Two halves of a motorcycle's engine guard meet under the engine. This part reaches from the meeting point to the left half's main tube, to which it is welded. The datum is the centre of the right half's end face.

- A 19.8 mm spigot stands 35 mm out of that face, pointing left. It has a 6.6 mm fore-and-aft hole 15 mm from the face, for an M6 screw.
- The joint must come apart with hand tools and hold without play.
- The main tube is 25 mm across. Its axis passes 275 mm left, 88 mm rearward and 34 mm above the datum, and runs rearward, down and slightly inboard (0.70, 0.66, 0.27).
- A 24 mm wide tab is welded on top, 112 mm from the datum, and needs a straight seat.
- Load at the joint: 20 Nm of bending, 15 Nm of twist.
- Water and salt; it must drain.
- 600 a year.

The part has to slip over a spigot, grip it, and then turn rearward to the main tube. One bent S355 tube, 25 x 2.5 mm, does all three. Its 20 mm bore fits the spigot, and 20 Nm is only 22 MPa on its full section (906 mm³), which leaves room for the cuts at the joint.

The first run stays straight for about 180 mm, well past the tab. A single bend of 45 mm radius then aims the tube at the main tube, where a 25 mm notch fits it for welding.

A 3 mm slit, 45 mm long, lets the end close on the whole 35 mm of spigot when the screw is tightened. It lies underneath, so it also drains the tube. The screw's head and washer would rock on a round tube, so two flats are milled 0.8 mm deep, leaving 1.7 mm of wall. Slit and flats are cut in one set-up, and the bore is masked from the powder coat.

The model, in FreeCAD:

```python
"""Left cross tube."""

import math
import FreeCAD as App
import Part
from FreeCAD import Vector

tube_d, wall = 25, 2.5  # drawn tube with a smooth bore
tube_r = tube_d / 2
guard_radius = 45
notch_back = 5  # a notched end stops short of the axis that it meets, so its tips are blunt
m6_hole = 6.6
guard_top = Vector(313, 325, 229)
guard_bottom = Vector(243, 503, 61)
cross_y, cross_z, cross_half, cross_seam = 384, 56, 182, -20
cross_on_leg = 210
spigot_screw_at = 15
slit_width, slit_length = 3, 45  # underneath, where it also drains
seat_x, seat_length, seat_runout = tube_r - 0.8, 13, 6  # flats for the screw's head and washer

# The origin is at the start of the tube's centre line
start = Vector(cross_seam, cross_y, cross_z)
corner = Vector(cross_half, cross_y, cross_z) - start
leg_way = (guard_bottom - guard_top).normalize()
end = guard_top + leg_way * cross_on_leg - start

# The centre line of the tube as it is bent, before its end is notched
run = end - corner
run_way = Vector(run).normalize()
bend = run.getAngle(Vector(1, 0, 0))
setback = guard_radius * math.tan(bend / 2)
run_length = run.Length - notch_back


def on_run(distance):
    """The point so far past the corner, in the plane of the bend."""
    return corner + run_way * distance


bend_start = corner - Vector(setback, 0, 0)
inward = (run_way - Vector(1, 0, 0)).normalize()
bend_middle = corner + inward * (guard_radius / math.cos(bend / 2) - guard_radius)
path = Part.Wire([
    Part.makeLine(Vector(0, 0, 0), bend_start),
    Part.Arc(bend_start, bend_middle, on_run(setback)).toShape(),
    Part.makeLine(on_run(setback), on_run(run_length)),
])


def sweep(radius):
    """A solid round bar along the path."""
    profile = Part.Wire([Part.makeCircle(radius, Vector(0, 0, 0), Vector(1, 0, 0))])
    return path.makePipeShell([profile], True, False)


tube = sweep(tube_r).cut(sweep(tube_r - wall))

# Notch for the guard's leg
notch = Part.makeCylinder(tube_r, 4 * tube_d, end - leg_way * (2 * tube_d), leg_way)


def slot(x, y, length, width, bottom, height):
    """An upright slot along X with round ends, centred on x and y."""
    straight = length - width
    middle = Part.makeBox(
        straight, width, height, Vector(x - straight / 2, y - width / 2, bottom)
    )
    ends = [
        Part.makeCylinder(width / 2, height, Vector(x + side * straight / 2, y, bottom))
        for side in (1, -1)
    ]
    return middle.multiFuse(ends).removeSplitter()


# Slit, and the two flats and the hole for the joint screw
slit = slot(0, 0, 2 * slit_length, slit_width, -tube_d, tube_d)
flats = [
    slot(
        spigot_screw_at,
        side * (seat_x + seat_runout),
        seat_length + 2 * seat_runout,
        2 * seat_runout,
        -tube_d,
        2 * tube_d,
    )
    for side in (1, -1)
]
screw_hole = Part.makeCylinder(
    m6_hole / 2, 2 * tube_d, Vector(spigot_screw_at, -tube_d, 0), Vector(0, 1, 0)
)

result = tube
for tool in [notch, slit, *flats, screw_hole]:
    result = result.cut(tool)
result = result.removeSplitter()
Part.show(result)
```
